Two circuit boards ride on the lifting carriage of a wall printer, and this tray holds them over the mechanism and gives the cover something to screw to. With x towards the wall and y up from the carriage's datum, four M4 pillars end 60 mm out from the carriage plate, at x = -165 and 95, y = -63 and 70; a motor beneath reaches 57 mm, and its mount 58 mm. The boards are 130 x 100 mm centred on (20, 0) and 86 x 110 mm centred on (-113, 0), with holes 5 mm inside their corners, and their leads must pass through to the mechanism. A cable junction beneath has M3 threads at (-85, 65) and (-73, 65). The cover's inner walls are at y = -73.5 and 80.5, with M3 screws at x = -140 and 5, 80 mm out, and its face is 94.5 mm out. Build rate: 200 a year.

The pillars and the cover's walls settle most of the plan: a flat web, 278 mm long, with a lip along its top and bottom edges, 154 mm over both. I laser-cut and fold it from 1.5 mm DC01 steel, zinc-plated.

The lips turn outward, away from the motor, and are 28 mm high. They stiffen the web and lie against the cover's walls. Each has two M3 clinch nuts, so the cover's screws find a proper thread in thin sheet.

Between the boards there are 25 mm. An upright slot of 18 x 128 mm uses that gap, and the leads to the mechanism drop through it by a short way. A rubber grommet will line its edge.

Eight holes take pressed-in standoffs for the boards, four take the pillars' screws, and two hold the cable junction on the underside. All are cut flat, before folding.

The part in CadQuery (millimetres):

```python
"""Board tray."""

import cadquery as cq

# x is toward the wall, y up, z in toward the carriage plate; its outer face is z = 0, so "out" is negative z
CLEARANCE = {3: 3.4, 4: 4.5, 5: 5.5, 6: 6.6, 8: 9}  # ISO 273 medium
CLINCH = {3: (4.2, 6.3, 1.5), 4: (5.4, 7.9, 2)}  # self-clinching nuts: hole, body, height


def grid(xs, ys):
    return [(x, y) for x in xs for y in ys]


def pair(spacing, middle=0):
    return middle - spacing / 2, middle + spacing / 2


SHEET = 1.5
STANDOFF_HOLE = {3: 4.2, 4: 7.1}
BOARD_INSET = 5


def board_holes(board):
    x, y, w, h = board
    return grid(pair(w - 2 * BOARD_INSET, x), pair(h - 2 * BOARD_INSET, y))


PILLARS, PILLAR_L = grid((-165, 95), (-63, 70)), 60
COVER_Y = (-75, 82)
TRAY_X, TRAY_LIP = (-173, 105), 28
TRAY_Y = (COVER_Y[0] + SHEET, COVER_Y[1] - SHEET)
TRAY_WAY, TRAY_WAY_X = (18, 128), -57
COVER_FIXINGS, COVER_FIXING_Z = (-140, 5), -80
HEAD_BOARD, GAP_BOARD = (20, 0, 130, 100), (-113, 0, 86, 110)  # x, y, w, h
JUNCTION_AT = (-79, 59)
JUNCTION_SCREWS = grid(pair(12, JUNCTION_AT[0]), [JUNCTION_AT[1] + 6])

BEND = 2 * SHEET  # outer radius

length, width = TRAY_X[1] - TRAY_X[0], TRAY_Y[1] - TRAY_Y[0]
middle = (sum(TRAY_X) / 2, sum(TRAY_Y) / 2)

# bent sheet: a web with a lip along each long side
inside = (
    cq.Workplane("XY", origin=(*middle, -PILLAR_L - SHEET))
    .box(length + 2, width - 2 * SHEET, TRAY_LIP, centered=(True, True, False))
    .translate((0, 0, -TRAY_LIP))
    .edges("|X and >Z")
    .fillet(BEND - SHEET)
)
tray = (
    cq.Workplane("XY", origin=(*middle, -PILLAR_L - TRAY_LIP))
    .box(length, width, TRAY_LIP, centered=(True, True, False))
    .edges("|X and >Z")
    .fillet(BEND)
    .cut(inside)
)

# openings in the web
web = cq.Workplane("XY", origin=(0, 0, -PILLAR_L))
tray = (
    tray.copyWorkplane(web)
    .center(TRAY_WAY_X, middle[1])
    .slot2D(TRAY_WAY[1], TRAY_WAY[0], 90)
    .cutBlind(-SHEET)
    .copyWorkplane(web)
    .pushPoints(board_holes(HEAD_BOARD) + board_holes(GAP_BOARD))
    .hole(STANDOFF_HOLE[3])
    .copyWorkplane(web)
    .pushPoints(PILLARS)
    .hole(CLEARANCE[4])
    .copyWorkplane(web)
    .pushPoints(JUNCTION_SCREWS)
    .hole(CLEARANCE[3])
)

# clinch nut holes through both lips
tray = (
    tray.copyWorkplane(cq.Workplane("XZ", origin=(0, TRAY_Y[0], 0)))
    .pushPoints(grid(COVER_FIXINGS, [COVER_FIXING_Z]))
    .hole(CLINCH[3][0])
)

result = tray
```
